This is the right upper frame member of a tracked mower. It carries the pivots of the deck's lift and protects the leads that run to the front. Datum: the front pivot's axis, which runs across the machine.

- Second pivot 285 mm behind, at the same height. Bronze journals of 15.9 mm turn in both.
- Levers straddle the rail with 46 mm between their faces.
- A 4 mm web plate supports it from below, 57 below the datum, from 97 to 436 behind it.
- An actuator's housing passes 34 above the datum.
- Room lengthwise: 465 behind to 109 ahead.
- Leads of 5 and 6 mm enter at the rear and leave inboard, 49 ahead and 39 below, through a grommet for an 18 mm hole.
- An M6 screw holds a cover strut on top, 400 behind.
- Worst load: 1,250 N down, 160 ahead.
- 500 a year, and 500 mirrored.

Pivots, leads and a bending load all want a closed, deep section, so I take 80 x 40 x 3 mm S235 tube, sawn to 528 mm. At 40 mm wide it leaves 3 mm to each lever. At 80 mm high it stands on the web plate and stays 11 mm below the actuator's housing.

Strength is ample. The front load bends the tube where the web ends: 1,250 × 257 = 321 N m on a section modulus of about 14,000 mm³, or 23 MPa.

The height also separates two jobs. The 16 mm pivot holes are reamed through both walls 23 mm below the top, with 0.1 mm of play for the journals. The leads run underneath them and leave by an 18 mm hole in the inner wall only, centred 18 mm above the underside.

The top wall is too thin for a useful M6 thread. It has a 9 mm hole with a small countersink for a rivet nut.

CAD program (OpenSCAD, mm):

```openscad
/*
Rail.

x is the machine's right, y is forward, z is up. The origin lies in the middle of the tube's width and height;
the brief's datum, the front pivot's axis, is at y = 293, z = 17.
RAIL_TOP, DUCT_Z and the pivots' heights count from the floor, 312 below the origin.
*/

$fn = 96;

SHEET = 3;
RAIL_W = 40;
RAIL_H = 80;
RAIL_TOP = 352;
RAIL_YS = [-140, 388];
RAIL_R = 4.5;
RAIL_LOW = RAIL_TOP - RAIL_H;
DUCT_Z = 290;
DUCT_EXIT_Y = 342;
DUCT_HOLE = 18;
RIVET_NUT = [9, 9.9, 11.2, 6.5];  // M6 with a reduced head: body, head, length as set, thread
STRUT_BOLT_Y = -107;
LEVER_AT = [293, 329];
REAR_CRANK_AT = [8, 329];
PIVOT_D = 16;
eps = 0.01;

module rounded_rectangle(w, h, r) {
    offset(r = r)
        square([w - 2 * r, h - 2 * r], center = true);
}

module tube() {
    translate([0, RAIL_YS[1], 0])
        rotate([90, 0, 0])
            linear_extrude(height = RAIL_YS[1] - RAIL_YS[0])
                difference() {
                    rounded_rectangle(RAIL_W, RAIL_H, RAIL_R);
                    rounded_rectangle(RAIL_W - 2 * SHEET, RAIL_H - 2 * SHEET, RAIL_R - SHEET);
                }
}

// Countersunk at 90 degrees, down from z = 0
module rivet_nut_hole() {
    r = RIVET_NUT[0] / 2;
    head_r = RIVET_NUT[1] / 2;
    translate([0, 0, -2 * SHEET])
        cylinder(r = r, h = 2 * SHEET + eps);
    translate([0, 0, r - head_r])
        cylinder(r1 = r, r2 = head_r + eps, h = head_r - r + eps);
}

difference() {
    tube();

    for (at = [LEVER_AT, REAR_CRANK_AT])
        translate([0, at[0], at[1] - RAIL_TOP + RAIL_H / 2])
            rotate([0, 90, 0])
                cylinder(d = PIVOT_D, h = 2 * RAIL_W, center = true);

    translate([0, STRUT_BOLT_Y, RAIL_H / 2])
        rivet_nut_hole();  // for an M6 rivet nut

    translate([-RAIL_W / 2 - eps, DUCT_EXIT_Y, DUCT_Z - RAIL_LOW - RAIL_H / 2])
        rotate([0, 90, 0])
            cylinder(d = DUCT_HOLE, h = 2 * SHEET);  // lets the leads out inboard
}
```
